The headboard of a timber carrier stands on two square posts, 40 × 40 × 3 mm. Rope pull bends them rearward over the deck. Each post needs bracing to the deck on its log side.

Take the post's rear face and the deck's top as datums. The post's outer face is 335 mm from the centre plane. A sheet covers its rear face out to 326 mm, so only the outer 9 mm is free to weld to. The deck is 3 mm steel S235 and extends well behind the post. Beside the post only two things stiffen it: a beam below, whose outer face is 170 mm from the centre plane, and the folded rim, which is 331 mm out at the post and 379 mm out 135 mm behind it. Logs lie there, so reach no more than 200 mm back. Count on 4 kN rearward per post, 255 mm above the deck. Outdoor use; 60 a year.

Unbraced, the post sees 4 kN × 255 mm = 1.02 kN m at the deck. With a section modulus of 4,660 mm³ that is 219 MPa, right at a weld. A triangular plate 143 mm high shortens the free post to 112 mm and brings the stress at its top to 96 MPa.

The plate is 5 mm thick, which fits the 9 mm strip and leaves room for a weld. Its foot is 135 mm long; in bending there it carries the whole moment at 67 MPa. The deck's sheet alone does not: 1.02 kN m over 135 mm presses the plate's rear end down with 7.6 kN, between beam and rim. On a strip of sheet 135 mm wide that makes about 1,450 MPa, and S235 yields at 235 MPa. So the deck's designer is asked for a 60 × 40 × 4 mm tube of S355, laid flat under the last 60 mm of the plate's foot, welded to the beam and the deck and reaching 161 mm out from the beam. Its middle is 105 mm behind the post, where the same moment presses with 9.7 kN. The load lies 158.5 mm out from the beam, which makes 1.54 kN m; with a section modulus of 8,150 mm³ that is 189 MPa at the tube's weld to the beam, and S355 yields at 355 MPa. A cross beam of the deck meets the beam opposite the tube and shares this moment with it. The plate ends flush with the tube's rear face. The deck still lacks this tube, and must get it before the plate is made. The top is cut off 22 mm wide and the rear end 5 mm high, so neither ends in a feather edge that would burn away in welding.

S355 matches the post. The blank is laser cut, needs no bending, and is powder coated with the deck.

The part in build123d (millimetres):

```python
"""Gusset, drawn lying flat: x points forward, y up, and the thickness runs along z.

The deck's top is at y = 545 and the post's rear face at x = 38.
"""

from build123d import *

DECK_Z = 545
DECK_PLAN = [(-718, 412), (-278, 444), (38, 331)]  # half of the flat top
BEAM = (40, 40, 3)
POST_X = DECK_PLAN[-1][0] + BEAM[0] / 2
POST_REAR = POST_X - BEAM[0] / 2
GUSSET_T = 5
GUSSET_REAR = -97  # flush with the rear face of the tube asked for under the deck
GUSSET_TOP = 688


def outline(corners, radius=0):
    """A flat face inside straight sides."""
    turn = sum(a[0] * b[1] - a[1] * b[0] for a, b in zip(corners, [*corners[1:], corners[0]]))
    face = Face(Wire.make_polygon(corners if turn > 0 else corners[::-1]))
    return face.fillet_2d(radius, face.vertices()) if radius else face


face = outline([(GUSSET_REAR, DECK_Z), (POST_REAR, DECK_Z), (POST_REAR, GUSSET_TOP), (POST_REAR - 22, GUSSET_TOP), (GUSSET_REAR, DECK_Z + 5)])
thickness = GUSSET_T
holes = ()
windows = ()

with BuildPart() as piece:
    with BuildSketch():
        add(face)
        for x, y, d in holes:
            with Locations((x, y)):
                Circle(d / 2, mode=Mode.SUBTRACT)
        for x, y, length, width, radius in windows:
            with Locations((x, y)):
                RectangleRounded(length, width, radius, mode=Mode.SUBTRACT)
    extrude(amount=thickness)

result = piece.part
```
